Needed: the part that strips a used tip from a pipette's nose, so that nobody touches it. It also shows the blue range colour.

Heights are from the handle's mouth, minus being below.
- Tip rim: 6.8 mm in diameter, at −81 mm. Stroke 8 mm down; at least 3 mm of it must push the tip.
- The nose inside it measures 5.5 mm at −77 mm, 7.8 mm at −14 mm and 10.5 mm at −9.5 mm. Then comes a hexagon, up to 13 mm over corners, from −6.5 to +9.5 mm, where it meets a flange 15.6 mm across.
- Drive: a pusher with its end face at +9.3 mm. Its two prongs are 6.4 mm across outside, from 11.7 to 14.2 mm off the axis, with barbs facing up at +5.15 mm.
- The handle's cavity reaches 17.1 mm from the axis on that side.
- Below −31 mm it must enter a tube with a 12 mm bore.
- 27 N; 121 °C steam; removable by hand. Quantity: 50,000 yearly.

Steam at 121 °C points to polypropylene, which is also cheap, moulded blue for the range colour. The shape is a long tube drawn off a single core, so it tapers throughout: 8 mm outside at the end, 10.3 mm at the neck, with a 1 mm wall. That follows the nose with about 0.25 mm of room per side, and moving down only adds room.

The tube ends at −77 mm, 4 mm above the tip, which leaves 4 mm for pushing. Its 6.0 mm bore is smaller than the 6.8 mm rim, so they meet on 8 mm²: 27 N gives 3.4 MPa.

Above −14.5 mm the tube opens into an egg-shaped head that clears the hexagon. From its top an arm, 4 mm thick, reaches 16.7 mm off the axis. The prongs pass its 6.46 mm slot, and their barbs catch underneath with 0.15 mm of play. The pusher's end face bears on top of the arm, so the latch only has to stop the sleeve when the tip lets go, and carry it back up.

The model, in FreeCAD:

```python
"""Ejector sleeve."""

import math
import FreeCAD as App
import Part
from FreeCAD import Vector

DRAFT = 0.6
NOTCH_X = 11.5
FLOOR = 11
CONE_FLANGE = FLOOR - 1.5
SLEEVE_END, SLEEVE_NECK, SLEEVE_HEAD, SLEEVE_D, SLEEVE_WALL = -77, -14.5, -8.7, (8, 10.3), 1
HEAD = (7.5, 3.4, 8, 150)  # section of the sleeve's head: radius round the nose, radius at the arm, their distance, radius of the flanks
PUSHER_X = NOTCH_X + 0.2
SLEEVE_TOP = CONE_FLANGE - 0.2
ARM_T = 4
PRONG = (2.5, 3.2)


def egg(section, inset=0, z=0):
    """Two circles on the x axis, joined by tangent arcs."""
    big, small, apart, flank = section
    x = ((flank - big) ** 2 - (flank - small) ** 2 + apart ** 2) / (2 * apart)
    centre, rear = Vector(x, -math.sqrt((flank - big) ** 2 - x * x), 0), Vector(apart, 0, 0)
    a, b = [centre + (p - centre).normalize() * (flank - inset) for p in (Vector(), rear)]
    mid = centre + ((a + b) * 0.5 - centre).normalize() * (flank - inset)
    a2, b2, mid2 = [Vector(p.x, -p.y, 0) for p in (a, b, mid)]
    arcs = [(a, Vector(inset - big, 0, 0), a2), (a2, mid2, b2),
            (b2, Vector(apart + small - inset, 0, 0), b), (b, mid, a)]
    return Part.Wire([Part.Arc(*arc).toShape() for arc in arcs]).translated(Vector(0, 0, z))


def sleeve_stock(inset):
    """Tube, shoulder and head of the ejector sleeve, less a wall."""
    neck, steep = SLEEVE_D[1] / 2 - inset, inset * 0.4
    tube = Part.makeCone(SLEEVE_D[0] / 2 - inset, neck, SLEEVE_NECK + steep - SLEEVE_END, Vector(0, 0, SLEEVE_END))
    head = egg(HEAD, inset, SLEEVE_HEAD + steep)
    turns = [math.atan2(v.y, v.x) for e in head.Edges for v in e.discretize(3)]
    ring = [Vector(neck * math.cos(t), neck * math.sin(t), SLEEVE_NECK + steep) for t in turns]
    ring_wire = Part.Wire([Part.Arc(*ring[i:i + 3]).toShape() for i in (0, 3, 6, 9)])
    shoulder = Part.makeLoft([ring_wire, head], True, True)
    top = Part.makeLoft([head, egg(HEAD, inset - 0.2, SLEEVE_TOP)], True, True)
    return tube.fuse(shoulder).removeSplitter().fuse(top).removeSplitter()


def slot(inset, z):
    """Outline of the arm."""
    r = 11.2 / 2 - inset
    x1, x2 = 9 - 4.2 / 2, 9 + 4.2 / 2
    a, b, c, d = Vector(x1, r, z), Vector(x1, -r, z), Vector(x2, -r, z), Vector(x2, r, z)
    return Part.Wire([
        Part.Arc(a, Vector(x1 - r, 0, z), b).toShape(),
        Part.LineSegment(b, c).toShape(),
        Part.Arc(c, Vector(x2 + r, 0, z), d).toShape(),
        Part.LineSegment(d, a).toShape(),
    ])


def window(grow, z):
    """Outline of the opening for the pusher's prongs."""
    x = PUSHER_X + PRONG[0] / 2
    dx, dy = (PRONG[0] + 0.2) / 2 + grow, PRONG[1] + 0.03 + grow
    corners = [(x - dx, -dy), (x + dx, -dy), (x + dx, dy), (x - dx, dy), (x - dx, -dy)]
    return Part.makePolygon([Vector(px, py, z) for px, py in corners])


sleeve = sleeve_stock(0)
sleeve = sleeve.makeFillet(0.4, [min(sleeve.Edges, key=lambda e: e.CenterOfMass.z)])

# the arm that the pusher latches into
taper = ARM_T * math.tan(math.radians(DRAFT))
arm = Part.makeLoft([slot(taper, SLEEVE_TOP - ARM_T), slot(0, SLEEVE_TOP)], True, True)
opening = Part.makeLoft([window(taper, SLEEVE_TOP - ARM_T), window(0, SLEEVE_TOP)], True, True)
sleeve = sleeve.fuse(arm).removeSplitter().cut(opening)

sleeve = sleeve.cut(sleeve_stock(SLEEVE_WALL)).removeSplitter()

result = sleeve
Part.show(result)
```
